A steel ball on a motor rod is held from both sides in a tool plate, and each side needs a seat. Distances are from the ball's centre along the rod.

- Ball: 13 mm, tempered steel. A 10 mm collar leaves it on the rod's side.
- Pocket: 21 mm bore in aluminium, with its two end faces 4.2 mm either side of the centre. One end is a threaded disc that clamps both seats on the ball with about 1.1 kN.
- Before clamping, the seats must be able to shift 0.5 mm in any direction across the rod, so that the rod finds its own line.
- The two must not touch each other.
- Load: 255 N, reversing; 1.7 kN on one seat in a runaway.
- Two per slide, 600 a year, the same part on both sides.

Bronze against a steel ball won't gall when the joint settles under the clamp, so the ring is phosphor bronze, turned from bar with outside, bore and seat in one chucking.

An outside diameter of 20 mm in the 21 mm pocket gives the 0.5 mm of shift. The ring is 3 mm thick, from 1.2 to 4.2 mm off the centre. That leaves 2.4 mm between the pair, so the disc's force goes through the ball and not from ring to ring.

The bore of 10.6 mm lets the collar through with 0.3 mm all round. The spherical seat runs from there out to 12.8 mm, a projected area of about 40 mm². The pressure is 28 MPa when clamped, and 43 MPa from 1.7 kN in a runaway.

Chamfers of 0.3 mm on the outer edges help it into the pocket.

The model, in CadQuery:

```python
"""Seat ring. Its origin is the centre of the ball; it floats half a millimetre in the pocket."""

import cadquery as cq

LEAD_IN = 0.3
RING_D, RING_BORE, RING_T, RING_GAP = 20, 10.6, 3, 2.4
JOINT_BALL = 13

ring = (
    cq.Workplane("YZ", origin=(RING_GAP / 2, 0, 0))
    .circle(RING_D / 2)
    .circle(RING_BORE / 2)
    .extrude(RING_T)
    .edges("%CIRCLE")
    .edges(cq.selectors.RadiusNthSelector(-1))
    .chamfer(LEAD_IN)
    .cut(cq.Workplane("YZ").sphere(JOINT_BALL / 2))
)

result = ring
```
